Design the lever that presses a roller into the notches of an indexing disc and tells a limit switch when the roller has seated, 8 mm further in than on the rim. From its pivot, a bronze bush of 16 mm outside diameter and 12 mm length, the roller's pin stands on top at 75 mm with an M8 stem, and a spring seat, 22 mm across with an M6 stem 18 mm long, pushes square to that line at 95 mm with up to 135 N, from the side away from the disc. On that same side, 115 mm from the pivot and at 90 degrees to the roller's line, an M6 x 30 screw must point the way the roller lies and press the switch; screw and spring act 6 mm above the lever's underside, and the disc passes 20 mm above it. Yearly need: 300, for a dry hall.

Both jobs fit one flat bell crank, laser-cut from 12 mm S235, so nothing has to be welded or bent. The switch leg is longer than the roller's: 8 mm at the roller becomes 8 x 115 / 75 = 12 mm at the screw, which makes the seated position easier to sense.

Thickness follows from the threads rather than from strength. The two M6 holes run through the edges, and 12 mm leaves 3 mm of steel on either side of them; it also matches the bush. Bending in its plane is slight: 135 N x 20 mm at the roller's hole, over 1,310 mm³, is 2 MPa.

The roller's leg is 26 mm wide, which leaves 5 mm round the bush and takes the whole 18 mm stem of the spring seat. Its end is squared, so that the seat finds a flat edge on both sides of its axis. The switch leg is 16 mm wide. The hole for the bush is reamed, and plugged during zinc plating to keep its fit.

CAD program (OpenSCAD, mm):

```openscad
// Detent arm. A bell crank: the long leg's screw presses the table switch only when the roller has seated.

$fn = 96;

ARM_W = 26;
ARM_T = 12;
ARM_R = 3;
// distances from the pivot
ARM_ROLLER = 75;
ARM_SPRING = 95;
ARM_TRIP = 115;
TRIP_W = 16;
BUSH_D = 16;
eps = 0.1;

module rounded_rectangle(size, r) {
    offset(r = r)
        translate([r, r])
            square([size[0] - 2 * r, size[1] - 2 * r]);
}

module drill(d, depth) {
    cylinder(d = d, h = depth + 2 * eps, center = true);
}

module profile() {
    hull() {
        circle(d = ARM_W);
        translate([0, -ARM_SPRING])
            circle(d = ARM_W);
    }
    translate([-ARM_W / 2, -ARM_SPRING - ARM_W / 2])
        rounded_rectangle([ARM_W, ARM_W], ARM_R);
    translate([0, -TRIP_W / 2])
        rounded_rectangle([ARM_TRIP + TRIP_W / 2, TRIP_W], ARM_R);
}

module lever() {
    difference() {
        linear_extrude(height = ARM_T)
            profile();

        translate([0, 0, ARM_T / 2])
            drill(BUSH_D, ARM_T);
        translate([0, -ARM_ROLLER, ARM_T / 2])
            drill(8, ARM_T);
        translate([0, -ARM_SPRING, ARM_T / 2])
            rotate([90, 0, 90])
                drill(6, ARM_W);
        translate([ARM_TRIP, 0, ARM_T / 2])
            rotate([90, 0, 0])
                drill(6, TRIP_W);
    }
}

lever();
```
